Conductor from the inner end of a transformer's low-voltage coil to its bushing, under oil. 577 A continuous, 231 V to neutral.

- Datum: the coil's axis at its lower end; front is toward the bushings.
- The coil is wound from aluminium foil, 400 mm high and 1 mm thick. The lead joins the first turn over its whole height, behind a flat in the foil 98.85 mm in front of the axis. Behind the lead is an insulating tube, whose flat lies 92.5 mm in front.
- Above the coil it passes a 60 mm gap between wooden teeth. A wooden back joins them under the clamp, from 450.5 to 456.5 mm up.
- An earthed clamp lies from 456.5 to 583.5 mm up, and reaches 142.8 mm forward.
- The neutral lead steps forward below it, its top 436 mm up, then rises 190 mm in front.
- The bushing's M20 stem is 308 mm to the right and 110 mm in front. Its tinned collar, 38.1 mm across, faces down at 758 mm; a 45 mm washer clamps from below.
- 120 a year.

The lead collects current along the foil, gets round a clamp and shifts 308 mm sideways to its stem. I make it of aluminium 1350, because it is welded to aluminium foil. At 45 × 6.35 mm it carries 577 / 286 = 2.0 A/mm², and passes the 60 mm gap with 7.5 mm on each side.

The sideways shift is cut into the flat blank as a slanting strip, since a bar this wide can't well be bent edgewise. Three plain bends of 10 mm radius do the rest.

The first bend turns the lead forward 50 mm above the coil. There it lies between neutral lead and clamp, with 7.6 mm below and 6.5 mm above. The teeth's wooden back fills 6 mm of the latter, so only 0.5 mm is free for a bend that comes out high. A bend in plate this thick can stray by 1 mm, and the back would then press on the lead instead of the teeth on the coil. So the step must come down 2 mm, to 48 mm above the coil (the 50 in `START_LEAD`). That leaves 2.5 mm under the back and 5.6 mm over the neutral lead, ample for 231 V in oil. It then rises 12 mm in front of the clamp and 29 mm behind the neutral.

The last bend forms a pad under the stem's collar, with a 21 mm hole for M20. The collar's ring of 794 mm² takes the current at 0.7 A/mm², and the 45 mm width supports the whole washer.

The model, in CadQuery:

```python
"""Lead A. The origin is the middle of the tank's floor: the coil's axis is at x = -368, y = 0, and its lower end at z = 230. Front is -Y."""

import math

import cadquery as cq

PLATE_6 = 6.35
CLEAR = {4: 4.5, 5: 5.5, 6: 6.6, 8: 9, 10: 11, 12: 13.5, 16: 17.5, 20: 21}  # clearance holes
TANK_L = 1140
TANK_W = 460
FIN_WALL_Z = 190
FIN_WALL_H = 800
FIN_LAP = 12.7
RIM = (50.8, 50.8, PLATE_6)
GASKET_STOP_D = 5
RIM_TOP = FIN_WALL_Z + FIN_WALL_H - FIN_LAP + RIM[1]
COVER_UNDER = RIM_TOP + GASKET_STOP_D
CORE_STEPS = ((180, 60), (160, 102), (130, 138), (100, 160), (60, 180))  # strip width, stack thickness over that packet
CORE_W = CORE_STEPS[0][0]
CORE_T = CORE_STEPS[-1][1]
LEG_PITCH = 368
WINDOW_H = 460
FOOT_H = 20
YOKE_Z = (FOOT_H + CORE_W / 2, FOOT_H + 1.5 * CORE_W + WINDOW_H)
LEG_X = (-LEG_PITCH, 0, LEG_PITCH)
COIL_H = 400
COIL_Z = (sum(YOKE_Z) - COIL_H) / 2
COIL_TUBE = (191, 195)
TUBE_FLAT = (CORE_T + 1) / 2  # the foil runs flat over its lead bars
START_FLAT = TUBE_FLAT + (COIL_TUBE[1] - COIL_TUBE[0]) / 2
LEAD_W, LEAD_BEND = 45, 10
START_LEAD = (-START_FLAT, 50, -155)
LEAD_SLANT = (730, 920)
LV_PITCH = 120
LV_BUSHING_Y = -110
LV_BUSHING_X = [(k - 1.5) * LV_PITCH for k in range(4)]  # neutral first
LV_LOWER_H = 35
LV_COLLAR_H = 10
LEAD_TOP = COVER_UNDER - LV_LOWER_H - LV_COLLAR_H


def round_edges(body, centres, radius):
    """Fillets the edges whose middles lie at the given points."""
    edges = [body.edges(cq.selectors.NearestToPointSelector(c)).val() for c in centres]
    return body.newObject(edges).fillet(radius)


def coil_lead(flat, leaves, above, rises, bushing_x):
    """A lead cut to a flat outline. It runs up the whole height of the coil, and is bent round the clamp to a bushing's stem."""
    stub, pad = COIL_Z + COIL_H + above, LEAD_TOP - PLATE_6
    end = LV_BUSHING_Y + LEAD_W / 2
    lead = (
        cq.Workplane("YZ")
        .polyline([
            (leaves, COIL_Z), (leaves, stub), (rises, stub), (rises, pad), (end, pad),
            (end, LEAD_TOP), (rises - PLATE_6, LEAD_TOP), (rises - PLATE_6, stub - PLATE_6),
            (leaves - PLATE_6, stub - PLATE_6), (leaves - PLATE_6, COIL_Z),
        ])
        .close()
        .extrude(TANK_L / 2, both=True)
    )
    inside = [(0, leaves - PLATE_6, stub - PLATE_6), (0, rises, stub), (0, rises, pad)]
    outside = [(0, leaves, stub), (0, rises - PLATE_6, stub - PLATE_6), (0, rises - PLATE_6, LEAD_TOP)]
    lead = round_edges(lead, inside, LEAD_BEND)
    lead = round_edges(lead, outside, LEAD_BEND + PLATE_6)
    hole = cq.Workplane("XY", origin=(bushing_x, LV_BUSHING_Y, pad)).circle(CLEAR[20] / 2).extrude(PLATE_6)
    return lead.intersect(flat).cut(hole)


phase = 0

low, high = LEG_X[phase] + LEAD_W / 2, LV_BUSHING_X[phase + 1] + LEAD_W / 2
slant_from, slant_to = LEAD_SLANT
# the slant's left edge meets the upright edges this much higher than its right edge
mitre = LEAD_W * math.tan(math.atan2(high - low, slant_to - slant_from) / 2)

flat = (
    cq.Workplane("XZ")
    .polyline([
        (low, COIL_Z), (low, slant_from), (high, slant_to), (high, COVER_UNDER),
        (high - LEAD_W, COVER_UNDER), (high - LEAD_W, slant_to + mitre),
        (low - LEAD_W, slant_from + mitre), (low - LEAD_W, COIL_Z),
    ])
    .close()
    .extrude(TANK_W)
)
middle = -TANK_W / 2
flat = round_edges(flat, [(low, middle, slant_from), (high - LEAD_W, middle, slant_to + mitre)], LEAD_BEND)
flat = round_edges(flat, [(low - LEAD_W, middle, slant_from + mitre), (high, middle, slant_to)], LEAD_BEND + LEAD_W)

result = coil_lead(flat, *START_LEAD, LV_BUSHING_X[phase + 1])
```
